A remote-controlled tracked mower of about 160 kg has one upright wall per side, which ties track unit, drive and lift to the frame. Positions are (y, z) in mm: y rearward from the middle track wheel, z above ground.

- Track beam: a horizontal 4 mm plate meets the outer face at z 143 to 147, y ±317.
- Frame: a 60 mm high rail runs along the inner face from y -372 to 142, top at z 328. The front cross tube's face is at y -412. The rear cross tube starts at y 315, z 241 to 281.
- Gearbox on the outer face: M8 screws at (140, 252), (187, 226), (234, 246) and (262, 292), floating 1.5 mm each way.
- Its motor, up to 102 mm across, enters from outside at (200, 325).
- Lift pivots: 18 mm tubes cross at (-302, 311) and (-12, 311).
- Worst load: 1,600 N, 84 mm outboard.
- Mud and rain; 1,200 a year.

Neighbours meet this wall on a face or an edge, or pass through it, so it can be a flat plate with no bends: 4 mm S235, laser-cut, welded in and powder coated. The track's 1,600 N at 84 mm makes 134 N m. At the narrowest section, 524 mm beside a screw hole, that would bend the plate alone at 134,000 / (524 × 4² / 6) = 96 MPa.

The lower edge lies at z 135, 8 mm below the beam's underside, which leaves room for a fillet weld. The top and front edges lie flush with the rail and the front tube.

The motor's seat is a 104 mm circle that breaks out of the top edge. It passes the 102 mm end, and 138 mm of plate height remains beneath it. The gearbox holes are 11 mm, which gives M8 screws their 1.5 mm of float. The pivot holes are 18.2 mm. There are no other holes: one that served no neighbour would only let mud through. Toward the front the plate divides into an upper arm along the rail and a low strip along the beam.

The model, in FreeCAD:

```python
"""Side plate."""

import math

import FreeCAD as App
import Part
from FreeCAD import Vector

PLAY = 0.2
PLATE = 4
FRAME_TOP = 328
FRAME_BOTTOM = 135
FRONT_Y, REAR_Y = -412, 315
MOTOR = (200, 325)
MOTOR_D = 96
GEARBOX_SCREWS = ((140, 252), (187, 226), (234, 246), (262, 292))
GEARBOX_HOLE = 11  # the gearbox floats 1.5 each way until the outer bearing has centred it
PIVOT_Y, PIVOT_Z, CRANK_PITCH = -302, 311, 290
PIVOTS = (PIVOT_Y, PIVOT_Y + CRANK_PITCH)
PIVOT_SLEEVE_D = 18  # welded through rail and side plate, dressed flush and reamed in line


def outline(points):
    """A polygon; a third number rounds that corner."""
    corners = [Vector(0, p[0], p[1]) for p in points]
    starts, ends, arcs = [], [], []
    for i, p in enumerate(points):
        corner = corners[i]
        start = end = corner
        arc = None
        if len(p) > 2:
            r = p[2]
            u = (corners[i - 1] - corner).normalize()
            v = (corners[(i + 1) % len(corners)] - corner).normalize()
            half = u.getAngle(v) / 2
            start = corner + u * (r / math.tan(half))
            end = corner + v * (r / math.tan(half))
            middle = corner + (u + v).normalize() * (r / math.sin(half) - r)
            arc = Part.Arc(start, middle, end).toShape()
        starts.append(start)
        ends.append(end)
        arcs.append(arc)
    edges = []
    for i, arc in enumerate(arcs):
        if arc:
            edges.append(arc)
        edges.append(Part.LineSegment(ends[i], starts[(i + 1) % len(starts)]).toShape())
    return Part.Face(Part.Wire(edges))


def bore(shape, spots, d, depth):
    return shape.cut([Part.makeCylinder(d / 2, depth, Vector(0, y, z), Vector(1, 0, 0)) for y, z in spots])


plate = outline([(-330, FRAME_BOTTOM, 4), (REAR_Y - 15, FRAME_BOTTOM), (REAR_Y, FRAME_BOTTOM + 15), (REAR_Y, FRAME_TOP), (FRONT_Y, FRAME_TOP, 3),
                 (FRONT_Y, 260, 8), (-278, 260), (-220, 244, 36), (-220, 164, 40), (-330, 164, 10)]).extrude(Vector(PLATE, 0, 0))
plate = bore(plate, [MOTOR], MOTOR_D + 8, PLATE)
plate = bore(plate, [(y, PIVOT_Z) for y in PIVOTS], PIVOT_SLEEVE_D + PLAY, PLATE)
plate = bore(plate, GEARBOX_SCREWS, GEARBOX_HOLE, PLATE)

result = plate
Part.show(result)
```
